Two inductive sensors tell a vehicle's lift when it nears the top or the bottom, and this piece holds them still on the steel floor plate. A steel flag moves up and down past them; from its face, the sensors' axes are square to it, one above the other at 31 and 91 mm over the plate, and their ends stand 1.5 mm away from it. The sensors are threaded M8 x 1 along their 35 mm length, with one lock nut each, and the plate offers two M5 threads 38 mm from the flag's face, 8 mm to each side of the sensors' plane. The lift's platform comes down to 134 mm above the plate. One per vehicle, 200 a year, indoors.

Only the sensors' own weight and a cable's tug act here, so an angle with one bend is enough. It is laser-cut from 3.04 mm DC01, bent and zinc plated.

The upright stands 20 mm from the flag. The sensors reach through it, with about 13 mm left behind for lock nut and cable. The sensor holes are tapped M8 x 1 in the sheet: three turns locate the sensor, turning it sets the 1.5 mm gap, and the single nut locks it. A plain hole would need two nuts.

Both threads are in the same upright, 60 mm apart, so the distance between the two signals comes from the laser program and not from assembly.

The upright is 34 mm wide and ends 104 mm above the plate, 13 mm over the upper sensor's axis and 30 mm below the platform. The foot points away from the flag, and its two 5.5 mm holes leave the screws open from above.

CAD program (build123d, mm):

```python
"""Limit bracket. The upright's outer face is y = 0."""

from build123d import *

DOWN = (Align.CENTER, Align.CENTER, Align.MAX)
CLEAR = {2.5: 2.9, 3: 3.4, 4: 4.5, 5: 5.5, 6: 6.6, 8: 9}  # clearance holes
STRIP = 3.04
BASE_T = 7.94
BASE_Z = 25
BED = BASE_Z + BASE_T  # top of the base plate
STROKE = 60
LIMIT_Y = -84
LIMIT_Z = 64
LIMIT_W = 34
LIMIT_SCREWS = [(-8, -66), (8, -66)]
SENSOR_D = 8


def aim(point, way, x=None):
    """A place at point whose z axis points along way."""
    return Location(Plane(point, x_dir=x, z_dir=way))


def figure(points, radius=0):
    """A polygon; a corner given as (x, y, r) is rounded by its own radius."""
    with BuildSketch(mode=Mode.PRIVATE) as sketch:
        flat = [p[:2] for p in points]
        Polygon(*(flat if sum(a[0] * b[1] - a[1] * b[0] for a, b in zip(flat, flat[1:] + flat[:1])) > 0 else flat[::-1]), align=None)
        for x, y, r in ((*p, radius)[:3] for p in points):
            if r:
                fillet(sketch.vertices().sort_by_distance((x, y, 0))[0], r)
    return sketch.sketch


def bore(places, d, deep):
    """Holes in the part being built, from each place down its z axis."""
    with Locations(*places):
        Cylinder(d / 2, deep, align=DOWN, mode=Mode.SUBTRACT)


def fold(plane, a, b, angle, t, r):
    """Bends sheet that lies on plane along its edge a to b, with the flange to the left of that line; a positive angle folds up.
    Adds the bend to the part being built, and gives the flange's plane: x along the edge from a, y outward."""
    start, end = plane.from_local_coords(a), plane.from_local_coords(b)
    edge = Plane(start, x_dir=end - start, z_dir=plane.z_dir)
    height, long = t + r if angle > 0 else -r, (end - start).length
    face = Face(Wire.make_polygon([edge.from_local_coords(p) for p in ((0, 0, 0), (long, 0, 0), (long, 0, t), (0, 0, t))]))
    revolve(face, Axis(edge.from_local_coords((0, 0, height)), edge.x_dir * (1 if angle > 0 else -1)), abs(angle))
    return Plane(edge.location * Pos(0, 0, height) * Rot(angle, 0, 0) * Pos(0, 0, -height))


def leg(plane, wide, long, t, r=3):
    """A plain flange with round corners on a plane that fold() gave."""
    extrude(plane * figure([(0, 0), (wide, 0), (wide, long, r), (0, long, r)]), t)


LIMITS = [LIMIT_Z, LIMIT_Z + STROKE]

half = LIMIT_W / 2
with BuildPart() as bracket:
    extrude(figure([(-half, 2 * STRIP), (half, 2 * STRIP), (half, 27, 4), (-half, 27, 4)]), STRIP)
    leg(fold(Plane.XY, (half, 2 * STRIP), (-half, 2 * STRIP), 90, STRIP, STRIP), LIMIT_W, LIMITS[1] + 7 - BED, STRIP, 4)
    bore([(x, y - LIMIT_Y, STRIP) for x, y in LIMIT_SCREWS], CLEAR[5], STRIP)
    bore([aim((0, STRIP, z - BED), (0, 1, 0)) for z in LIMITS], SENSOR_D, STRIP)

result = bracket.part
```
